A wire guard round a set of lamps opens in two leaves. Both swing about one upright member at the left, which is also the rear leaf's edge and the guard's earth connection. Design that member. Heights are from the underside of the tower's deck.

- Deck: 5 mm plate, sealed round this part by a grommet.
- Foot ring: its 8.5 mm step lies on the deck and is drilled to suit.
- Twelve stainless half hoops of the rear leaf are welded on between heights 15 and 947. Four eyes of the front leaf turn on it.
- A handle spoke has a 5 mm hole in its lower wall, at 957 to 959; the spoke's axis is at 969. It is lowered over this part during assembly.
- Earth joint under the deck, starting 2.5 mm below it: M4 nuts, washers and ring terminal, 11.6 mm in all.
- The guard takes a 100 N push. Each leaf opens 100°.
- 150 a year.

One straight rod can do all three jobs, so there are no separate hinge pins. It is 4 mm stainless wire, 981 mm long. That diameter passes the spoke's 5 mm hole with 0.5 mm all round and takes an M4 thread directly. Being 304, it welds to the hoops and needs no coating that would break the earth path.

The hoops support it along its length, and at the ends it turns in the foot ring and the spoke. Its tip reaches height 965, which is 6 mm past the inside of the spoke's wall. It therefore stays engaged if the spoke sits a little high after welding, yet ends 4 mm short of the spoke's axis.

The tail goes 16 mm below the deck. The earth joint needs 2.5 + 11.6 = 14.1 mm, so nearly 2 mm of thread shows beyond the lock nut. Both ends have a 0.5 mm chamfer: below to start the nut and pass the grommet, above to find the spoke's hole.

CAD program (build123d, mm):

```python
"""Pivot rod. The rear leaf's hinge edge. It turns in the foot ring and the left spoke; its threaded tail, under the deck, carries the guard's earth.
Here z = 0 is the tail's lower end, 16 mm below the deck's underside; DECK_Z, HANDLE_Z, PIVOT_TOP and PIVOT_Z are heights from the floor."""

from build123d import *

UP = (Align.CENTER, Align.CENTER, Align.MIN)
CASTER_H = 128
LEG_H = 49
DECK_Z = CASTER_H + LEG_H
HANDLE_Z = 1146
ROD_D = 4
PIVOT_TAIL = 16
PIVOT_TOP = HANDLE_Z - 4
PIVOT_Z = DECK_Z - PIVOT_TAIL
PIVOT_L = PIVOT_TOP - PIVOT_Z

with BuildPart() as rod:
    Cylinder(ROD_D / 2, PIVOT_L, align=UP)
    chamfer(rod.edges().filter_by(GeomType.CIRCLE), 0.5)

result = rod.part
```
